On a robot's motor shaft, a brake's spring and nut also clamp the rear ball bearing's inner ring, and one piece must pass that force on. The shaft is 30 mm there. The inner ring's face reaches out to 33.8 mm diameter and lies 1 mm below the top of a fixed plate, inside a 38 mm opening. Right outside that face begins the bearing's shield, which stands still and must not be touched. Above it comes a brake washer 38 mm across, which turns with the shaft and must not touch the plate. The force is 1,670 N at most. We need 18,000 of these a year.

The piece has to lift the washer clear of the plate and press on the inner ring alone. A plain flat ring does both.

Its thickness is 1.5 mm: 1 mm to come level with the plate's top and 0.5 mm of running clearance for the washer. The bore is 30.1 mm, so it drops over the 30 mm shaft by hand. The outside is 33.5 mm, which leaves 2.25 mm all round to the fixed opening. The shield sets this size: at 35 mm the spacer would reach 0.6 mm past the inner ring, over the fixed shield, which lies only slightly below the ring's face, so the two could rub. At 33.5 mm it ends 0.15 mm short of the shield, and its play in the bore can take up only 0.05 mm of that. The flat of the inner ring's face ends at its chamfer, inside 33.5 mm, so no loaded area is lost.

Allowing for the bearing's edge chamfers, about 130 mm² carries the load, so 1,670 N gives roughly 13 MPa. Mild steel DC01 is ample and needs no hardening. A compound die cuts bore and outside in one stroke, which keeps them concentric and the ring flat. The ring is only 1.7 mm wide, and so is the wall of the die's cutter, so each slug is knocked out at once: a stack of them could burst it. Tumbling takes off the burr that would otherwise tilt the bearing ring.

The part in FreeCAD (millimetres):

```python
"""Arm bearing spacer."""

import FreeCAD as App
import Part
from FreeCAD import Vector

journal = 30
PLATE_LIP = 1
BRAKE_AT = 0.5
SPACER_T, SPACER_W, SPACER_PLAY = PLATE_LIP + BRAKE_AT, 1.75, 0.1  # through this ring, which ends short of the bearing's shield, the brake's nut clamps the rear bearing on the shaft


def make_ring(bore, d, height):
    """Springs and washers."""
    return Part.makeCylinder(d / 2, height).cut(Part.makeCylinder(bore / 2, height))


result = make_ring(journal + SPACER_PLAY, journal + 2 * SPACER_W, SPACER_T)
Part.show(result)
```
